- Joins a vacuum pump's outlet to the hose of its backing pump, which users clamp and unclamp.
- Datum: the pump's end face, in aluminium.
- Pump side: M18 × 1.5 thread, 15 mm deep, leading to a 12 mm gas passage. Round its mouth is a recess 23.2 mm across and 1.5 mm deep, for an O-ring 18 × 2 mm.
- Hose side: DN 16 ISO-KF, with a 30 mm rim, a 17.2 mm recess for the centring ring and a 15° back for the clamp.
- The clamp needs free room behind the rim.
- Inside 1 to 10 mbar, outside air; solvent traces.
- 600 a year.

Repeated clamping calls for a rim harder than aluminium, and solvent traces for a metal that needs no coating, so the stub is turned from stainless 304.

It screws in with a 12 mm stub, threaded M18 × 1.5, short of the port's 15 mm, so the collar always seats first. The collar squeezes the O-ring from 2 to 1.5 mm, 25%, and stops on metal. Its hexagon is 24 mm across flats, just enough to cover the 23.2 mm recess all round, and 5 mm thick for a spanner. A relief under the collar lets the thread run out.

The 12 mm bore is as wide as the pump's passage. Between the two, past the stub's end, lies the rest of the port's threaded hole, which is wider, so nothing narrows the gas's way. The rim is 3 mm thick at its edge, with the 15° back and a recess 2.5 mm deep. At 24 mm total height, 14.7 mm stay free between collar and rim for the clamp.

CAD program (FreeCAD, mm):

```python
"""Outlet."""

from math import hypot, radians, tan
import FreeCAD as App
import Part
from FreeCAD import Vector

HALF = 75
OUTLET_THREAD = 18
EXHAUST_D = 12
KF_RIM, KF_RIM_T, KF_RECESS, KF_RECESS_L, KF_TUBE, KF_TAPER = 30, 3, 17.2, 2.5, 20, 15
OUTLET_L, OUTLET_STUB, COLLAR_D, COLLAR_L, COLLAR_FLATS = 24, 12, 27, 5, 24
OUTLET_OUT = [(OUTLET_THREAD, -OUTLET_STUB, 1), (OUTLET_THREAD, 0), (COLLAR_D, 0), (COLLAR_D, COLLAR_L), (KF_TUBE, COLLAR_L),
              (KF_TUBE, OUTLET_L - KF_RIM_T - (KF_RIM - KF_TUBE) / 2 * tan(radians(KF_TAPER))), (KF_RIM, OUTLET_L - KF_RIM_T), (KF_RIM, OUTLET_L)]
OUTLET_IN = [(EXHAUST_D, -OUTLET_STUB), (EXHAUST_D, OUTLET_L - KF_RECESS_L), (KF_RECESS, OUTLET_L - KF_RECESS_L), (KF_RECESS, OUTLET_L)]
OUTLET_RELIEF = (OUTLET_THREAD - 2.2, -3, 0)


def corners(outline):
    """An outline as (radius, z) points, with its chamfers cut."""
    points = []
    for k, (d, z, *size) in enumerate(outline):
        if not size:
            points.append((d / 2, z))
            continue
        for d1, z1, *_ in (outline[k - 1], outline[(k + 1) % len(outline)]):
            share = size[0] / hypot((d1 - d) / 2, z1 - z)
            points.append(((d + (d1 - d) * share) / 2, z + (z1 - z) * share))
    return points


def turned(outside, inside, grooves=()):
    """A body of revolution; grooves on its outside are (root diameter, from, to)."""
    points = [Vector(r, 0, z) for r, z in corners(outside + inside[::-1])]
    profile = Part.Face(Part.makePolygon(points + points[:1]))
    body = profile.revolve(Vector(0, 0, 0), Vector(0, 0, 1), 360)
    for d, low, high in grooves:
        ring = Part.makeCylinder(HALF, high - low, Vector(0, 0, low))
        ring = ring.cut(Part.makeCylinder(d / 2, high - low, Vector(0, 0, low)))
        body = body.cut(ring)
    return body.removeSplitter()


outlet = turned(OUTLET_OUT, OUTLET_IN, [OUTLET_RELIEF])
flat = Part.makeBox(COLLAR_D, COLLAR_D, COLLAR_L, Vector(COLLAR_FLATS / 2, -COLLAR_D / 2, 0))
for k in range(6):
    outlet = outlet.cut(flat.rotated(Vector(0, 0, 0), Vector(0, 0, 1), 60 * k))

result = outlet.removeSplitter()
Part.show(result)
```
